- Lets a fitter set the width of a hoist's trolley on site, by moving loose pieces along its bolts from inside the side plates to outside.
- Bolt: 27 mm across; its axis is the datum. The beam's underside is 41.5 mm above it.
- At each of the four bolt ends, 70 mm must be filled inside the plate for a 200 mm beam. Five spacers of 8 mm take 40 mm; this part fills the other 30 mm. Seven more of 8 mm sit outside the plate.
- For a 160 mm beam, 20 mm moves outside. Beams vary, so steps down to 1 mm are wanted.
- It bears on the hanger's eye, 54 mm across, or outside under a nut 46 mm across flats.
- It is only clamped: the hanging load goes through the bolt.
- Dust and splashes.
- 120,000 a year.

At 120,000 a year the piece has to fall finished from a press, so it is a flat ring of S235, blanked and pierced in one stroke. Clamping asks nothing more of the steel.

Ten rings of 3 mm fill the 30 mm. The thickness is chosen to work with the 8 mm spacers: four thin and one thick make the 20 mm for the narrower beam. Three thin ones moved out and one thick one moved in shift the plate by 9 − 8 = 1 mm, which gives the fine step without a third size.

The bore is 27.5 mm, so the ring slides freely on the 27 mm bolt. The outside is 56 mm. That covers the whole 54 mm eye, and also the nut's corners, which are 46 / cos 30° = 53 mm across. Its top edge stays 13.5 mm below the beam.

The part in CadQuery (millimetres):

```python
"""Thin spacer."""

import cadquery as cq

BOLT_D = 27
SPACER_D = 56
SPACER_THIN = 3
BOLT_HOLE = BOLT_D + 0.5

outer = SPACER_D
inner = BOLT_HOLE
length = SPACER_THIN

result = cq.Workplane("XY").circle(outer / 2).circle(inner / 2).extrude(length)
```
